The rear plate of a gauge movement holds two pivots, two pillars and the screws that fix the movement. Take the pinion's axis as datum, with x toward the sector's axis.

- Pivots: 1.96 mm, at (0, 0) and (23.1, 0).
- Pillars: 2.5 mm tenons at (-11, 0) and (18, -9), riveted over behind.
- M3 screws: at (3.4, -12.6) and (7.0, -26.1), into a flat brass tongue 14 mm wide behind the plate. The tongue has a 4 mm hole behind the pinion.

A step on the tongue lies 4.5 mm beyond the lower screw. A curved tube passes round everything at 34.5 mm radius. A nut that has to be reached from behind comes as near as x = 28 on the sector's side.

Pressing on the pointer pushes the pinion's 3 mm shoulder against the plate with about 240 N. The air is dry. 200,000 a year.

A flat plate with round holes is a blanking job, so I use 1 mm brass strip, which also makes a good plain bearing for slow pivots. The outline joins the outer holes and runs 4 mm outside their centres. That keeps it 0.5 mm off the tongue's step, 3.5 mm inside the tube and short of the nut.

The two bearings are reamed to 2 mm in one jig, because their spacing sets the gear mesh. Pillar holes are 2.6 mm and screw holes 3.2.

The push on the pinion is the only real load. The plate bridges the tongue's 4 mm hole there, so the 3 mm shoulder tries to shear a plug out of it: 240 / (π × 3 × 1) = 25 MPa, which is low for brass.

The model, in build123d:

```python
"""Back plate."""

from build123d import *

RIVET_GAP = 0.1
MOUNT_HOLE = 3.2
MOUNT_PITCH = 14
FIX_PITCH = 20
MODULE = 0.3
PINION_TEETH = 14
SECTOR_TEETH = 140
MOVEMENT_ANGLE = -15
PLATE_T = 1
PLATE_EDGE = 4
PILLARS = [(-11, 0), (18, -9)]
TENON_D = 2.5
PIVOT_D = 2
CENTRES = MODULE * (PINION_TEETH + SECTOR_TEETH) / 2
BEARINGS = [(0, 0), (CENTRES, 0)]
MOUNTS = [(0, side * MOUNT_PITCH / 2 - FIX_PITCH) for side in (-1, 1)]

screws = [Vector(p).rotate(Axis.Z, -MOVEMENT_ANGLE) for p in MOUNTS]
with BuildPart() as plate:
    with BuildSketch():
        Polygon(PILLARS[0], screws[0], PILLARS[1], BEARINGS[1], align=None)
        offset(amount=PLATE_EDGE)
    extrude(amount=PLATE_T)
    for places, diameter in ((BEARINGS, PIVOT_D), (PILLARS, TENON_D + RIVET_GAP), (screws, MOUNT_HOLE)):
        with Locations(*places):
            Hole(diameter / 2)

result = plate.part
```
